- Visible corner of an outdoor poster frame, between two hinged rails that swing up past it. It stands still.
- Datum: the window's corner, x and y outward, heights from the frame's back.
- The swinging rails end at x = 0 and y = 0. They are 31 mm wide, with their outer faces 32 mm out, reach from 2.4 to 16 mm high, and have an 8 mm radius on the outer front edge. Leave at least 0.5 mm to each.
- Below sits a steel plate, top at 5.28 mm, radius 23.1 mm, in a plastic back of 30.4 mm radius.
- A 2.9 x 13 mm tapping screw comes up through the plate on the diagonal, 17.5 mm out. Its tip is at 13.2 mm.
- A panel reaches 12 mm out and a clear sheet on it 9 mm, up to 6.4 mm high. The panel's corner is cut off at 45 degrees, 6 mm along each side.
- Passers-by may touch it: outer corner radius at least 25 mm.
- Sun, rain and knocks. 160,000 a year.

This is a hollow shell with a rounded face, needed in large numbers, so it is injection moulded. Plating-grade ABS takes a chrome finish that stands up to weather.

The outer corner has a 32 mm radius, and its front edge is rounded to 8 mm to continue the rails' shape. The side walls start 0.6 mm from the rails' ends and lean away with 1 degree of draft, so the gap only grows toward the front.

Walls are 1.4 mm. The inside is cut back for the plate and its plastic back, and a square recess lets the panel and sheet tuck under with at least 0.6 mm to spare.

One screw holds everything. Its boss is 5.8 mm across with a 2.4 mm pilot hole, and stands on the steel plate, so tightening clamps the cap down. A rib ties the boss to the outer wall. It is only 0.8 mm thick at its foot and just under 1 mm at the face, which limits sink marks under the chrome. The boss is worse: its own wall is 1.9 mm thick where it meets the 1.4 mm face, so a sink mark is likely to show there. Before the mould is made, a groove 0.4 mm deep and 1 mm wide must be added inside the face, round the boss's root.

The part in CadQuery (millimetres):

```python
"""Corner cap. One screw draws its boss, rib and side walls down on the key (the steel plate) and the plastic back."""

from math import radians, sqrt, tan
import cadquery as cq

POSTER_T = 0.15
FRAME_D = 16
RAIL = 32
CAP_GAP = 0.6
SHEET_T = 0.5
PANEL_T = 0.46
PANEL_INSET = 20
COVER_R = 8
PIVOT = (3.4, 5.8)
SOCKET_D = 6.8
FLOOR = 3
KEY_T = 2.28
SEAT = FLOOR + KEY_T  # top of the key, on which the panel lies and the boss stands
SHEET_TOP = SEAT + PANEL_T + POSTER_T + SHEET_T
CAP_EDGE_R, CAP_RIM = 1, PIVOT[1] - SOCKET_D / 2  # the rim is level with the swinging rails' rear edges
CAP_WALL = 1.4
CAP_PLAY = 0.6
DRAFT = 1
BOSS_AT, BOSS_D, PILOT_D, RIB_T = 17.5, 5.8, 2.4, 0.8  # the cap's screw boss, on the diagonal
BOSS = (BOSS_AT / sqrt(2), BOSS_AT / sqrt(2))


def cap_body(inset=0):
    """The cap's drafted quadrant, or the room that lies inset within it."""
    lean, radius, top = tan(radians(DRAFT)), RAIL - inset, FRAME_D - inset
    profile = (
        cq.Sketch()
        .polygon([(0, CAP_RIM), (radius, CAP_RIM), (radius - (top - CAP_RIM) * lean, top), (0, top), (0, CAP_RIM)])
        .vertices(">(1,1,0)")
        .fillet(COVER_R - inset)
    )
    sides = (
        cq.Workplane("XY", origin=(CAP_GAP + inset, CAP_GAP + inset, CAP_RIM))
        .rect(2 * RAIL, 2 * RAIL, centered=False)
        .extrude(FRAME_D, taper=DRAFT)
    )
    return (
        cq.Workplane("XZ")
        .placeSketch(profile)
        .revolve(90, (0, 0, 0), (0, 1, 0))
        .intersect(sides)
        .edges()
        .filter(lambda e: e.Center().z > CAP_RIM + 1 and min(e.Center().x, e.Center().y) < inset + 1)
        .fillet(max(CAP_EDGE_R - inset, CAP_WALL / 4))
    )


lean, sheet_room = tan(radians(DRAFT)), RAIL - PANEL_INSET + CAP_PLAY

# room for key and back
key_room = cq.Solid.makeCone(RAIL - CAP_WALL + CAP_RIM * lean, RAIL - CAP_WALL - (SEAT - CAP_RIM) * lean, SEAT)
# the poster's corner tucks under
poster_room = cq.Workplane("XY").box(
    2 * sheet_room, 2 * sheet_room, SHEET_TOP + CAP_PLAY, centered=(True, True, False)
)

boss_plane = cq.Plane(origin=(*BOSS, SEAT), xDir=(1, 1, 0), normal=(0, 0, 1))
rib = (
    cq.Workplane(boss_plane)
    .rect(RAIL, RIB_T, centered=(False, True))
    .extrude(FRAME_D - SEAT, taper=-DRAFT / 2)
)
boss = (
    cq.Workplane(boss_plane)
    .circle(BOSS_D / 2)
    .extrude(FRAME_D - SEAT, taper=-DRAFT / 2)
    .union(rib)
    .intersect(cap_body(CAP_WALL / 2))
)
pilot = (
    cq.Workplane(boss_plane)
    .circle(PILOT_D / 2)
    .extrude(FRAME_D - CAP_WALL - SEAT, taper=DRAFT / 2)
)

result = (
    cap_body()
    .cut(cap_body(CAP_WALL))
    .cut(key_room)
    .cut(poster_room)
    .union(boss)
    .cut(pilot)
)
```
